Some small gear shafts in our robot's wrist run in two 6302 ball bearings each. Their inner rings must be held apart on the shaft, and that is this part's whole job.

Taking the inner side of the first bearing as zero, the second begins at 28 mm. The shoulders for the outer rings, in the sleeve around them, are also 28 mm apart, so too short a spacer loads the balls, and too long a one leaves the shaft loose along its axis. The shaft is 15 mm. The inner rings are about 23 mm across, and the sleeve's bore between the bearings is 38 mm.

A screw at the shaft's end clamps the whole stack with about 8 kN. The part turns with the shaft, in grease. There are four such shafts in a robot: 1,600 pieces a year.

A plain ring is enough. Its length is 28 mm, equal to the distance between the outer shoulders. The balls run without side load, and the shaft without added end play, only if the two really agree, and a general tolerance of ±0.2 mm is far too wide for that. Before it is made, the drawings must hold both this length and the distance between the sleeve's shoulders to 28 ±0.01 mm. They then differ by 0.02 mm at most, which the bearings' usual end play takes up.

The outside is 21 mm. That bears on most of the inner ring's face, yet stays inside its 23 mm edge and away from the cage and balls. The bore is 15.2 mm, so it slides over the shaft and leaves the centring to the bearings. The inner ring's corner, about 1 mm at the bore, and the spacer's outer chamfer leave a contact from 17 to 20.4 mm across. That is about 100 mm², and 8 kN presses it at about 80 MPa, which C45 takes without hardening.

Turning from bar finishes bore, outside and ends on one machine. Chamfers of 0.3 mm keep burrs off the bearing faces.

CAD program (build123d, mm):

```python
"""Shaft spacer."""

import math
from types import SimpleNamespace as Sizes
from build123d import *

BEARINGS = {"6002": (15, 32, 9), "6202": (15, 35, 11), "6302": (15, 42, 13), "6802": (15, 24, 5), "6806": (30, 42, 7), "6807": (35, 47, 7), "6808": (40, 52, 7), "6809": (45, 58, 7),
            "6813": (65, 85, 10), "6816": (80, 100, 10), "6818": (90, 115, 13), "6902": (15, 28, 7), "6905": (25, 42, 9)}
CARTRIDGE_LENGTH = 54
CROSS_D = 15
TREE = []  # a record of the machined features, in order; the shape doesn't depend on it


def record(kind, face=Plane.XY, **sizes):
    TREE.append(Sizes(kind=kind, face=face, **sizes))


def corner(points, k):
    """A corner of a polygon, the two ways that lead from it, and its size."""
    before, here, after = (Vector(*points[(k + step) % len(points)][:2]) for step in (-1, 0, 1))
    return here, (before - here).normalized(), (after - here).normalized(), points[k][2] if len(points[k]) > 2 else 0


def chamfered(points):
    """The plain corners of a polygon of (u, v) or (u, v, chamfer)."""
    found = [corner(points, k) for k in range(len(points))]
    return [(round(p.X, 4), round(p.Y, 4)) for here, back, on, size in found for p in ((here + back * size, here + on * size) if size else (here,))]


def outline(points, plane=Plane.XY):
    """A sketch through (u, v) or (u, v, corner radius)."""
    ends, edges = [], []
    for k in range(len(points)):
        here, back, on, radius = corner(points, k)
        half = math.radians(back.get_angle(on)) / 2
        ends.append([here + way * radius / math.tan(half) for way in (back, on)])
        if radius:
            edges.append(Edge.make_three_point_arc(ends[-1][0], here + (back + on).normalized() * radius * (1 / math.sin(half) - 1), ends[-1][1]))
    edges += [Edge.make_line(a[1], b[0]) for a, b in zip(ends, ends[1:] + ends[:1]) if (a[1] - b[0]).length > 1e-6]
    face = Face(Wire(edges))
    return plane.location * (face if face.normal_at().Z > 0 else -face)


def spin(points, at=Plane.XY, mode=Mode.ADD):
    """Revolves (radius, height) or (radius, height, corner radius) about the plane's normal."""
    revolve(at.location * outline(points, Plane.XZ), Axis(at.origin, at.z_dir), mode=mode)


def turned(points, ground=(), bored=()):
    """A turned body about z, through (radius, z) or (radius, z, chamfer). ground, bored: the outer and inner diameters that are ground."""
    record("turned", points=chamfered(points), ground=ground, bored=bored)
    spin(chamfered(points))


SPACER_LENGTH = CARTRIDGE_LENGTH - 2 * BEARINGS["6302"][2]
bore = CROSS_D
d = 21

with BuildPart() as ring_:
    turned([(bore / 2 + 0.1, 0, 0.3), (d / 2, 0, 0.3), (d / 2, SPACER_LENGTH, 0.3), (bore / 2 + 0.1, SPACER_LENGTH, 0.3)])

result = ring_.part
```
